A 12.7 mm copper stud at 1,390 V has to pass through the 2.28 mm steel roof of an outdoor box, with at least 75 mm of creepage above and below and no leak. Its insulator rests on a 1 mm hard cushion, 73 to 89 mm across, around a 3 mm gasket of 61 to 73 mm; the roof's hole is 53 mm with an 8 mm wide tab reaching to 22 mm from the axis, and a clamp pulls down with 6 kN on a garter spring of 8 mm coil, centred 26 mm below the cushion's top. The metal cap has its own 1 mm cushion (25 to 34 mm) and 3 mm gasket (18 to 25 mm), with two lugs 10 mm wide and 36 mm apart inside reaching 4 mm into the insulator, and a cable may pull it sideways with 250 N, 51 mm above the insulator's top; 300 a year.

Glazed porcelain stands weather and voltage, and it is best loaded in compression. It is turned green, notched, glazed and fired, and only its seats are ground flat.

Four 80 mm sheds over a 90 mm flange give about 180 mm of surface outside in 105 mm of height. The shank is 50 mm across and 125 mm long, which leaves 95 mm below the garter spring. A half-round groove takes the spring all round, but for the keyway's width. The 6 kN there pulls on about 1,210 mm², a mean of 5 MPa.

Each gasket lies in a recess 1.4 mm deep. With the 1 mm cushion that leaves 2.4 mm for 3 mm of silicone, so it is squeezed by a fifth and no more.

A keyway runs the length of the shank, since the roof's tab enters from below. Two notches 11 mm wide hold the cap's lugs against turning. The 15 mm bore leaves room round the stud for firing scatter.

The part in build123d (millimetres):

```python
"""Bushing."""

from build123d import *

BUSHING_H = 105
BASE_D = 90
BASE_H = 17
TOP_D = 44
SHEDS, SHED_D, SHED_ROOT, SHED_T, SHED_Z, SHED_PITCH = 4, 80, 56, 10, 32, 19
SHANK_D = 50
SHANK_L = 125
BUSHING_BORE = 15
KEYWAY_W = 9
KEYWAY_R = 21
NOTCH_W, NOTCH_R, NOTCH_H = 11, 17, 5  # two take the cap's lugs
GARTER_D = 8
GROOVE_Z = -26
RECESS = 1.4
FLANGE_CUSHION = (73, 89)
CAP_CUSHION = (25, 34)
UP = (Align.CENTER, Align.CENTER, Align.MIN)
CUT = Mode.SUBTRACT


def ring(bore, outside, t):
    with BuildPart() as p:
        Cylinder(outside / 2, t, align=UP)
        Hole(bore / 2)
    return p.part


top_shed = SHED_Z + (SHEDS - 1) * SHED_PITCH
with BuildPart() as p:
    with BuildSketch(Plane.XZ) as s:
        outline = [(0, 0), (BASE_D / 2, 0), (BASE_D / 2, BASE_H), (SHED_ROOT / 2, BASE_H)]
        for z in range(SHED_Z, top_shed + 1, SHED_PITCH):
            under, over = z - SHED_T / 2, z + SHED_T / 2
            outline += [(SHED_ROOT / 2, under), (SHED_D / 2, under), (SHED_D / 2, over - 1), (SHED_ROOT / 2, over)]
        Polygon(*outline[:-1], (TOP_D / 2, BUSHING_H - 2), (TOP_D / 2, BUSHING_H), (0, BUSHING_H), align=None)
        fillet(s.vertices().filter_by_position(Axis.Y, BASE_H, top_shed + SHED_T / 2), 4.2)
        Rectangle(SHANK_D / 2, SHANK_L, align=(Align.MIN, Align.MAX))
        fillet(s.vertices().group_by(Axis.Y)[0].sort_by(Axis.X)[-1], 5)
        with Locations((SHANK_D / 2, GROOVE_Z)):  # takes the garter spring
            Circle(GARTER_D / 2, mode=CUT)
    revolve()
    add([ring(SHANK_D, FLANGE_CUSHION[0], RECESS), Pos(Z=BUSHING_H - RECESS) * ring(BUSHING_BORE, CAP_CUSHION[0], RECESS)], mode=CUT)
    Hole(BUSHING_BORE / 2)
    with Locations((0, KEYWAY_R)):
        Box(KEYWAY_W, KEYWAY_W, SHANK_L, align=(Align.CENTER, Align.MIN, Align.MAX), mode=CUT)
    with Locations((0, 0, BUSHING_H)), PolarLocations(NOTCH_R, 2):
        Box(TOP_D, NOTCH_W, NOTCH_H, align=(Align.MIN, Align.CENTER, Align.MAX), mode=CUT)

result = p.part
```
